- Last gear of a small robot cleaner's drive: it turns the steering shaft at 83 rpm and passes power on to a brush train.
- Heights are from the lower face of the brush idler's teeth; all radii are from the shaft's axis.
- Driven at 3.6 to 1 by a 10-tooth pinion, module 0.6, 20°, shifted by +0.3 module, 13.98 mm away, from −0.2 to 3.8.
- Drives a 41-tooth idler, 23.1 mm away, from 0 to 3.
- Shaft: 2 mm, knurled, above a 3 mm shoulder at 1.6.
- Below: a fixed bush, 9.4 mm across, ends at 1.4, and a journal inside it at 1.5.
- Above: a 34-tooth wheel sweeps to 3.18 mm from the axis, from 3.8 up. A bearing boss starts at 6.9.
- Stall torque 172 mN m, for up to 2 s. Greased, indoors.
- 100,000 a year.

A ratio of 3.6 on a 10-tooth pinion means 36 teeth. Their 3 mm face matches the idler. At stall the tooth force is 172 / 10.8 = 16 N, or about 16 / (3 × 0.6 × 0.37) = 24 MPa at the root, which moulded acetal bears, and with grease it runs well enough against its acetal mates.

The bush and journal come up into the gear's space, so the underside is hollowed 1.6 mm deep and 17 mm wide. That leaves a 1.4 mm web at the top of the teeth, resting on the shaft's shoulder.

A 1.4 mm web alone would grip the shaft poorly, so a hub rises to 6.1 and makes the bore 4.5 mm long. The hub is 5.2 mm across at its top, because the wheel beside it leaves only 3.18 mm of radius; about 0.55 mm stays free. The 1.92 mm bore presses onto the knurls, with a 0.3 mm lead-in at both ends.

The part in CadQuery (millimetres):

```python
"""Turret gear."""

import math
import cadquery as cq

THIN = 1.4  # inner mouldings
RIB_DRAFT = 0.6  # degrees, on the hub
LEAD_IN = 0.3
MODULE, PRESSURE_ANGLE, BACKLASH, PINION_SHIFT = 0.6, 20, 0.1, 0.3
TURRET_TEETH = 36
AXLE_TEETH = 12
FACE_W = 3
HUB_D = 4.6
KNURL_BORE = 1.92
GEAR_Z = 27.4
TURRET_WEB_Z = GEAR_Z + FACE_W - THIN  # bush and journal reach up into the turret gear
TURRET_HUB_TOP = 33.5


def polar(r, angle):
    return r * math.cos(math.radians(angle)), r * math.sin(math.radians(angle))


def lean(height, draft=RIB_DRAFT):
    return height * math.tan(math.radians(draft))


def pitch_r(teeth):
    """Radius of a gear's reference line; pinions are shifted outward."""
    return MODULE * (teeth / 2 + PINION_SHIFT * (teeth <= AXLE_TEETH))


def tip_r(teeth):
    return pitch_r(teeth) + MODULE * (0.9 if teeth <= AXLE_TEETH else 1)


def boss(root, tip, d):
    """A drafted post that measures d at its tip."""
    height = tip - root
    return cq.Workplane("XY", origin=(0, 0, root)).circle(d / 2 + lean(height)).extrude(height, taper=RIB_DRAFT)


def turned(*corners):
    """Revolves a section of (radius, height) corners about z."""
    return cq.Workplane("XZ").polyline(corners).close().revolve(360, (0, 0, 0), (0, 1, 0))


def half_tooth(teeth, r):
    """Half the angle of an involute tooth at radius r, in radians."""
    pressure = math.radians(PRESSURE_ANGLE)
    nominal = MODULE * teeth / 2
    local = math.acos(min(nominal * math.cos(pressure) / r, 1))
    thickness = math.pi * MODULE / 2 + 2 * (pitch_r(teeth) - nominal) * math.tan(pressure) - BACKLASH / 2
    return thickness / (2 * nominal) + math.tan(pressure) - pressure - math.tan(local) + local


def gear_plan(teeth):
    """Spur teeth, the first one on +x."""
    root, tip = pitch_r(teeth) - 1.25 * MODULE, tip_r(teeth)
    start = max(root, MODULE * teeth / 2 * math.cos(math.radians(PRESSURE_ANGLE)))
    middle = (start + tip) / 2

    def on_flank(k, side, r):
        return polar(r, 360 * k / teeth + side * math.degrees(half_tooth(teeth, r)))

    plan = cq.Workplane("XY").moveTo(*on_flank(-1, 1, root))
    for k in range(teeth):
        plan = (
            plan.lineTo(*on_flank(k, -1, root))
            .lineTo(*on_flank(k, -1, start))
            .threePointArc(on_flank(k, -1, middle), on_flank(k, -1, tip))
            .lineTo(*on_flank(k, 1, tip))
            .threePointArc(on_flank(k, 1, middle), on_flank(k, 1, start))
            .lineTo(*on_flank(k, 1, root))
        )
    return plan.close()


def shaft_bore(d, z0, z1):
    return turned((0, z0), (d / 2 + LEAD_IN, z0), (d / 2, z0 + LEAD_IN), (d / 2, z1 - LEAD_IN), (d / 2 + LEAD_IN, z1), (0, z1))


web, top, rim = TURRET_WEB_Z - GEAR_Z, TURRET_HUB_TOP - GEAR_Z, pitch_r(TURRET_TEETH) - 2.3

result = (
    gear_plan(TURRET_TEETH)
    .extrude(FACE_W)
    .cut(cq.Workplane("XY").circle(rim).extrude(web, taper=10))  # over the fixed bush
    .union(boss(FACE_W, top, HUB_D + 0.6))
    .cut(shaft_bore(KNURL_BORE, web, top))
)
```
